In a vibration isolation table, pendulum wires of 1.6 mm hang from an 8 mm steel plate, and this terminal holds a wire's upper end in it, under a steady load of up to 0.65 kN. The plate's hole leans 4° with the wire and is 5.3 mm wide, because the wire is lowered through it with an M5 stud already on its other end; at the top it opens in a 90° countersink 10 mm across. The wire ends in a button 2.6 mm across and 1.4 mm high that bears on the terminal, it bends by about 1° at the plate's underside as the pendulum sways, and another plate lies 8 mm above; 1800 a year.

The hole must pass an M5 stud, yet the wire's button is only 2.6 mm across. The ferrule bridges the two: it drops into the hole from above after the stud has gone through.

Its 10 mm head has a 90° cone that centres itself in the countersink. The load presses on a projected ring of π/4 x (10² - 5.3²) = 56 mm², or 12 MPa. A 0.5 mm rim above the cone carries the flat seat for the button, and the two together stand 1.9 mm high in the 8 mm gap.

The 5 mm shank ends 8 mm below the top face, so the wire emerges at the plate's underside. A 1.7 mm bore guides it closely, and the last 0.7 mm flares at 60° to 2.5 mm, so the swaying wire does not work against a sharp edge.

All of it is round about one axis, so it is drilled, turned and parted from stainless 304 bar.

The part in OpenSCAD (millimetres):

```openscad
// Wire ferrule. Countersunk terminal under the wire's upper button.

$fn = 96;

TERMINAL_D = 5;
TERMINAL_BORE = 1.7;
TERMINAL_MOUTH = 2.5;
FERRULE_HEAD = 10;
FERRULE_RIM = 0.5;
FERRULE_L = 8;

// Points [r, z] of the wire's way through a terminal, from the button's seat to its 60 degree mouth.
function terminal_bore(mouth, seat) =
    let (flare = (TERMINAL_MOUTH - TERMINAL_BORE) / 2 / tan(30))
    [
        [TERMINAL_BORE / 2, seat],
        [TERMINAL_BORE / 2, mouth + sign(seat - mouth) * flare],
        [TERMINAL_MOUTH / 2, mouth]
    ];

shank = TERMINAL_D / 2;
head = FERRULE_HEAD / 2;

rotate_extrude()
    polygon(concat(
        terminal_bore(-FERRULE_L, FERRULE_RIM),
        [
            [shank, -FERRULE_L],
            [shank, shank - head],
            [head, 0],
            [head, FERRULE_RIM]
        ]
    ));
```
